Each side of a glass lifter has an arm that swings out to catch the machine if it leans, and this part holds the lower end of the arm's 16 mm pivot pin. Measure from the point where the pin's axis crosses the arm's middle plane: the upright face of the chassis rail is 37 mm inboard, and the pin's top leans outward by 11°. The arm and its pivot sleeve need the space from 23 mm below that point upward. A matching support holds the pin above the arm, and the two must line up. A jolt on the arm's roller pulls this support outward, square to the pin, with 10.5 kN. It works indoors, close to the floor. We need 300 a year.

An outward pull of 10.5 kN on a 16 mm pin, close to a steel rail, suits a plain plate lug. It is laser-cut from 10 mm S355 and welded to the rail.

The outer end is a 26 mm radius about the pin. That leaves 18 mm of steel on each side of the reamed hole, so the pull gives 10,500 / (2 × 18 × 10) = 29 MPa. The pin bears on the hole at 10,500 / (16 × 10) = 66 MPa.

The lug runs back at its full 52 mm width to a straight edge 31.3 mm from the pin's axis. Because the lug is tilted 11° and its edge is cut square, the lower corner touches the rail and the upper one stands off by 1.9 mm. The weld fills that gap, so no bevel is needed.

The pin hole is reamed to 16 mm in line with the upper support after welding, since heat would pull two finished holes apart. A hole cut at 16 mm would leave the reamer nothing to cut, so the laser cuts it at 15 mm, which leaves 0.5 mm a side. The upper support's designer is asked to have its hole cut at 15 mm too.

CAD program (build123d, mm):

```python
"""Stabiliser lower lug. The origin is on the pin's axis at the lug's lower face, 33 mm below the arm's middle plane;
x points outward from the rail, and z up along the pin."""

from math import acos, atan2, cos, degrees, dist, radians, sin
from build123d import *

CUT = Mode.SUBTRACT


def polar(r, angle, about=(0, 0)):
    return about[0] + r * cos(radians(angle)), about[1] + r * sin(radians(angle))


RAIL_OUT = 150
STAB_AT = (-258, 187, 119)
STAB_DROOP = 11
STAB_PIN = 16
SEAT_STOCK = 0.5  # a side, left in the pin hole, which is reamed to STAB_PIN after welding
STAB_FORK = (-23, 27)
STAB_LUG_T = 10
STAB_LOW = STAB_FORK[0] - STAB_LUG_T


def belted(wheels):
    """The face inside a belt laid anticlockwise round circles (x, y, radius); a negative radius is a hollow corner."""
    normals = [degrees(atan2(b[1] - a[1], b[0] - a[0]) - acos((a[2] - b[2]) / dist(a[:2], b[:2]))) for a, b in zip(wheels, wheels[1:] + wheels[:1])]
    runs = []
    for k, (x, y, r) in enumerate(wheels):
        turn = (normals[k] - normals[k - 1]) % 360 - 360 * (r < 0)
        runs.append([Vector(*polar(r, normals[k - 1] + turn * f, (x, y))) for f in ((0, 0.5, 1) if r else (0,))])
    return joined(runs)


def joined(runs):
    """A face from points and three-point arcs, with straight lines between them."""
    runs, edges = [[Vector(*p) for p in run] for run in runs], []
    for run, after in zip(runs, runs[1:] + runs[:1]):
        if len(run) == 3:
            edges.append(Edge.make_three_point_arc(*run))
        if (run[-1] - after[0]).length > 1e-5:
            edges.append(Edge.make_line(run[-1], after[0]))
    face = Face(Wire(edges))
    return face if face.normal_at().Z > 0 else -face


def holes(d, *places):
    with Locations(*places):
        Circle(d / 2, mode=CUT)


def stabiliser_lug(height, r):
    back = (STAB_AT[1] - RAIL_OUT + height * sin(radians(STAB_DROOP))) / cos(radians(STAB_DROOP))
    return belted([(-back, r, 0), (-back, -r, 0), (0, 0, r)])


with BuildPart() as lug:
    with BuildSketch():
        add(stabiliser_lug(STAB_LOW, 26))
        holes(STAB_PIN - 2 * SEAT_STOCK, (0, 0))
    extrude(amount=STAB_LUG_T)

result = lug.part
```
